Under four of a drone's motors hangs a spray nozzle on a tube. You are designing the foot that joins this tube to the motor pod. Measure downward from the pod's lid.

The lid offers a flat, finned face, 40 mm across, with two M3 threads 16 mm either side of the centre, on a line turned 45° from the arm, counter-clockwise seen from above. The tube is 15 mm outside, 12 inside and 88 long, and hangs plumb on the centreline; with its nozzle it weighs about 50 g. Liquid comes by hose from the arm's side into a bought plastic elbow: a 7 mm cube with bevelled edges and two legs, 6.5 mm thick and reaching 17 from the cube's centre, one pointing sideways and one down. An 8 mm hose goes on from there inside the tube.

The liquid must not touch aluminium. Expect vibration up to 6,500 rpm, and knocks when the drone is packed. We build 800 a year.

The foot only holds; elbow and hose carry the liquid. It can therefore stay dry, and be plain anodised 6061-T6. It is round except for one slot, so I turn it from bar and mill the slot.

The flange is 38 mm across and 4.5 thick, and takes the two M3 screws. A 15 mm stem, flush with the tube, runs down to 46 mm, and an 11.9 mm spigot, 18 long, is glued into the tube.

A 9 mm bore comes up from below; the elbow's bevelled cube measures 8.6 across its corners and slides in. Its side leg runs up a 6.6 mm slot that is open at the bottom, and stops with its centre 42 mm down. The tube's end then closes the slot 0.75 mm under the leg, so the elbow cannot drop out and needs no fastener. The slot leaves the spigot as the weakest section, with a 1.45 mm wall; the glued tube around it helps.

CAD program (build123d, mm):

```python
"""Nozzle foot. The elbow slides up the bore with its side leg in the slot, and the tube (BAR) shuts it in.
The lid's finned face is z = 0 and z points up, so depths are negative; the arm lies toward -x."""

from math import cos, radians, sin
from build123d import *

GLUE = 0.1                        # play of a bonded seat
FIN_ANGLE = 45
FOOT_D = 38
FOOT_SCREW = 16
BAR_D = 15
BAR_BORE = 12
FOOT_T = 4.5
FOOT_L = 46
FOOT_SPIGOT = 18
FOOT_INLET = 42
ELBOW_BODY = 7
FOOT_BORE = 9
FOOT_SLOT = 6.6
CLEAR = {3: 3.4, 4: 4.5, 5: 5.5, 6: 6.6}
DOWN = (0, 0, -1)
LEFT = (-1, 0, 0)
ON_BASE = (Align.CENTER, Align.CENTER, Align.MIN)


def polar(r, angle, across=0):
    a = radians(angle)
    return (r * cos(a) - across * sin(a), r * sin(a) + across * cos(a))


def aimed(at, way):
    """A place whose z axis points along way."""
    return Plane(origin=at, z_dir=way).location


def peg(points, way, d, length, mode=Mode.ADD):
    with Locations(*[aimed(p, way) for p in points]):
        Cylinder(d / 2, length, align=ON_BASE, mode=mode)


def holes(points, way, d, depth):
    peg(points, way, d, depth, Mode.SUBTRACT)


def outline(points, plane=Plane.XY, r=0):
    with BuildSketch(plane) as s:
        with BuildLine():
            Polyline(*points, close=True)
        make_face()
        if r:
            fillet(s.vertices(), r)
    return s.sketch


def turned(profile, axis=Axis.Z, mode=Mode.ADD):
    """Revolves a closed row of (diameter, station)."""
    if axis == Axis.X:
        revolve(outline([(s, d / 2) for d, s in profile]), axis, mode=mode)
    else:
        revolve(outline([(d / 2, s) for d, s in profile], Plane.XZ), axis, mode=mode)


def solid_of(profile):
    """Closes a row of (diameter, station) along the axis."""
    return [(0, profile[0][1]), *profile, (0, profile[-1][1])]


def lifted(points, z):
    return [(x, y, z) for x, y in points]


FOOT_SCREWS = [polar(side * FOOT_SCREW, FIN_ANGLE) for side in (1, -1)]   # on this line a driver passes the side hose and the nozzle
FOOT_OUTSIDE = [(BAR_BORE - 1, -FOOT_L - FOOT_SPIGOT), (BAR_BORE - GLUE, -FOOT_L - FOOT_SPIGOT + 0.5), (BAR_BORE - GLUE, -FOOT_L), (BAR_D, -FOOT_L), (BAR_D, -FOOT_T), (FOOT_D, -FOOT_T), (FOOT_D, 0)]
FOOT_TIP, FOOT_ROOF = -FOOT_L - FOOT_SPIGOT, ELBOW_BODY / 2 - FOOT_INLET


def foot_slot():
    with BuildSketch(Plane.YZ) as s:
        with Locations((0, FOOT_TIP)):
            SlotCenterToCenter(2 * (-FOOT_INLET - FOOT_TIP), FOOT_SLOT, rotation=90)
    return s.sketch


with BuildPart() as p:
    turned(solid_of(FOOT_OUTSIDE))
    holes([(0, 0, FOOT_ROOF)], DOWN, FOOT_BORE, FOOT_ROOF - FOOT_TIP)
    extrude(foot_slot(), BAR_D, dir=LEFT, mode=Mode.SUBTRACT)
    holes(lifted(FOOT_SCREWS, 0), DOWN, CLEAR[3], FOOT_T)

result = p.part
```
